A brush head hangs on two swinging arms beside the chassis. Each arm needs two fixed points: one where it pivots, one where it is clamped. The same piece should serve at all four, 600 a year.

Measure from the chassis bracket's face. The bracket is 4 mm thick with a 9 mm hole; at the pivots a further 2 mm plate lies behind it, and an M8 lock nut fits on the far side. The arm's near face is at 26 mm, and 3 mm must stay free in front of it. An M8 pin or hand knob comes through the arm and screws into your piece.

The arm can press sideways with 400 N at 28.5 mm. Water and cleaning agent reach everything.

The side load makes 400 × 28.5 = 11.4 Nm at the bracket. An M8 stud can't take that in bending on its own, so the boss needs a broad foot that the nut pulls tight. Hexagon bar of 20 mm across flats gives one. With 5 kN in the stud, a 20 mm face round a 9 mm hole starts to lift only at about 15 Nm.

The body is 23 mm long, which leaves the 3 mm in front of the arm. The stud is 17 mm long and cut in one piece with the body, so no loose stud can turn out when the knob is undone. It passes 6 mm of sheet and still fills the lock nut. A short relief at its root lets the face seat fully.

The other end is tapped M8, 14 mm deep. The hexagon takes a spanner during assembly. Stainless 303 turns easily from bar and stands the water.

The model, in build123d:

```python
"""Head boss. Its foot lies on the bracket's face at z = 0; the body runs to -z, towards the arm, and the stud to +z."""

from functools import cache
from math import cos, hypot, radians
from build123d import *

PITCH = {3: 0.5, 4: 0.7, 5: 0.8, 6: 1, 8: 1.25, 9.73: 0.907, 13.16: 1.337, 16.66: 1.337}
TAP_DRILL = {3: 2.5, 4: 3.3, 5: 4.2, 6: 5, 8: 6.8, 9.73: 8.8, 13.16: 11.8, 16.66: 15.5}
BOSS_AF = 20
BOSS_L = 23
BOSS_STUD = 17


def chamfered(points):
    """Corners (r, z) of a turned section; a third number breaks that corner by so much."""
    out = []
    for k, (r, z, *size) in enumerate(points):
        if not size:
            out.append((r, z))
            continue
        for other in (points[k - 1], points[(k + 1) % len(points)]):
            part = size[0] / hypot(other[0] - r, other[1] - z)
            out.append((r + (other[0] - r) * part, z + (other[1] - z) * part))
    return out


def half_section(points, plane=Plane.XZ):
    with BuildSketch(plane) as section:
        Polygon(*chamfered(points))
    return section.sketch


def tapped(d, depth, face, way=-1):
    """Section of a blind tapped hole, from its mouth to the drill's point."""
    core, floor = TAP_DRILL[d] / 2, face + way * (depth + 2 * PITCH[d])
    return [(d / 2, face, 0.4), (d / 2, face + way * depth), (core, face + way * depth), (core, floor), (0, floor + way * 0.6 * core)]


def threaded_end(d, length, shoulder, relief=2):
    """Section of a stud that stands on a shoulder, from its relief to its tip."""
    root = d / 2 - 0.7 * PITCH[d]
    return [(root, shoulder), (root, shoulder + relief), (d / 2, shoulder + relief), (d / 2, shoulder + length, 0.9)]


def hexagon(across, z=0):
    with BuildSketch(Plane.XY.offset(z)) as outline:
        RegularPolygon(across / 2, 6, major_radius=False)
    return outline.sketch


def hex_corner(across):
    return across / 2 / cos(radians(30)) + 0.01


HEAD_BOSS = [*reversed(tapped(8, 14, -BOSS_L, 1)), (hex_corner(BOSS_AF), -BOSS_L, 1.4), (hex_corner(BOSS_AF), 0, 1.4), *threaded_end(8, BOSS_STUD, 0), (0, BOSS_STUD)]


@cache
def make_head_boss():
    with BuildPart() as boss:
        revolve(half_section(HEAD_BOSS), Axis.Z)
        extrude(hexagon(BOSS_AF), 2 * BOSS_L, both=True, mode=Mode.INTERSECT)
    return boss.part


result = make_head_boss()
```
